Seven of these tie together the two long sides of a sprayer's base frame, so we'll need 2,100 a year. The sides are 30 mm high tubes with 710 mm between their inner faces. Tank and deck lie on top of the frame, and the frame itself lies on the machine's bed, so your part must be flush with the sides above and below.

The worst-placed one hangs free between the sides and carries 0.8 N/mm along its whole length from a full liquid tank; double that for bumps. Ends are welded shut against the sides, and the frame is oven-coated afterwards. Spray and wash water reach it.

The height is given, so the choice is the section and its wall. A 30 mm square tube in S235 with a 2 mm wall is stock, lies flat on both faces and needs only a square cut at 710 mm and a vent hole.

As a simple beam it bends with 0.8 × 710² / 8 = 50 N·m. At the vent hole in the middle its section modulus is about 1,610 mm³, so the stress is 31 MPa, or about 63 MPa on a bump. Welding sets the wall rather than strength: a thinner one would burn through more easily.

Both ends are closed by the welds, so trapped air would blow through the last seam and again in the oven. A 6 mm hole in the middle of one wall vents it. Fitted facing down, it also lets water out where the bed doesn't cover it.

CAD program (FreeCAD, mm):

```python
"""Base cross."""

import FreeCAD as App
import Part
from FreeCAD import Vector

TUBE_WALL, TUBE_CORNER = 2, 3
BASE, BASE_Y = 30, 370


def rounded_bar(width, length, radius):
    bar = Part.makeBox(width, width, length, Vector(-width / 2, -width / 2, 0))
    corners = [e for e in bar.Edges if abs(e.CenterOfMass.z - length / 2) < 1e-6]
    return bar.makeFillet(radius, corners)


def square_tube(width, length, holes=()):
    """A tube from z = 0 along Z. Holes: (z, axis "X" or "Y", diameter, walls); one wall is that on the positive side."""
    outside = rounded_bar(width, length, TUBE_CORNER)
    inside = rounded_bar(width - 2 * TUBE_WALL, length, TUBE_CORNER - TUBE_WALL)
    tube = outside.cut(inside)
    for z, axis, diameter, walls in holes:
        direction = Vector(1, 0, 0) if axis == "X" else Vector(0, 1, 0)
        start = Vector(0, 0, z) - direction * (width * (walls - 1))
        tube = tube.cut(Part.makeCylinder(diameter / 2, width * walls, start, direction))
    return tube


base_length = 2 * BASE_Y - BASE
result = square_tube(BASE, base_length, holes=[(BASE_Y - BASE / 2, "X", 6, 1)])  # the small holes vent closed tubes
Part.show(result)
```
